The rear of a gripper's air cylinder needs a removable closure that also stops the piston. Its outer face rests on a retaining ring; measure from there. A 44 mm recess ends in a step at 1.75 mm, and a 41.5 mm seat continues to 9.75 mm. The seat's mouth is 42.9 mm wide and narrows to 41.5 mm over the first 1.2 mm, to lead the O-ring in. A 1.3 mm air hole, centred at 8.25 mm in the seat's wall, must stay open. The piston's 30 mm boss has to stop at 7.4 mm, pressing with up to 1,144 N. Air at 10 bar acts on the closure, which seals with a 38 x 2 O-ring. Make 400 a year.

The part is round throughout, so it is turned from 6061-T6 bar, parted off, faced to thickness and anodised.

Its thickness is 7.4 mm, which sets the piston's stop and leaves 0.2 mm to the edge of the air hole. As a plate over the 41.5 mm seat it bends to about 10 MPa at 10 bar: 1.24 × 1 MPa × (20.75/7.4)².

A flange of 43.88 mm diameter and 1.6 mm thickness lies between ring and step with 0.15 mm of play, so the cap cannot slip into the cylinder. The spigot is 41.4 mm in diameter. Its groove has a 38.4 mm floor, which leaves the 2 mm cord 1.55 mm of height, a squeeze of 22%. The spigot's front edge is bevelled at 30° to enter the seat.

The model, in CadQuery:

```python
"""Rear cap."""

import math
import cadquery as cq

EDGE = 0.3
SEAL_RAMP = 30  # slope of the seals' lead-ins
RECESS_D = 44
SEAT_D = 41.5
CAP_D, CAP_T = SEAT_D - 0.1, 7.4
FLANGE_D, FLANGE_T = RECESS_D - 0.12, 1.6  # lies between the retaining ring and the recess's floor
CAP_GROOVE_D, CAP_GROOVE_W, CAP_GROOVE_AT = 38.4, 2.65, 4.7


def ramp(rise, angle=SEAL_RAMP):
    """Length of a seal's lead-in that rises so far."""
    return rise / math.tan(math.radians(angle))


r, flange = CAP_D / 2, FLANGE_D / 2

# Flange, and the spigot with the O-ring's groove
cap = (
    cq.Workplane("XZ")
    .polyline([(0, 0), (flange - EDGE, 0), (flange, EDGE), (flange, FLANGE_T), (r, FLANGE_T),
               (r, CAP_T - ramp(EDGE)), (r - EDGE, CAP_T), (0, CAP_T)])
    .close()
    .revolve(360, (0, 0, 0), (0, 1, 0))
)
groove = (
    cq.Workplane("XY")
    .workplane(offset=CAP_GROOVE_AT - CAP_GROOVE_W / 2)
    .circle(flange)
    .circle(CAP_GROOVE_D / 2)
    .extrude(CAP_GROOVE_W)
)

result = cap.cut(groove)
```
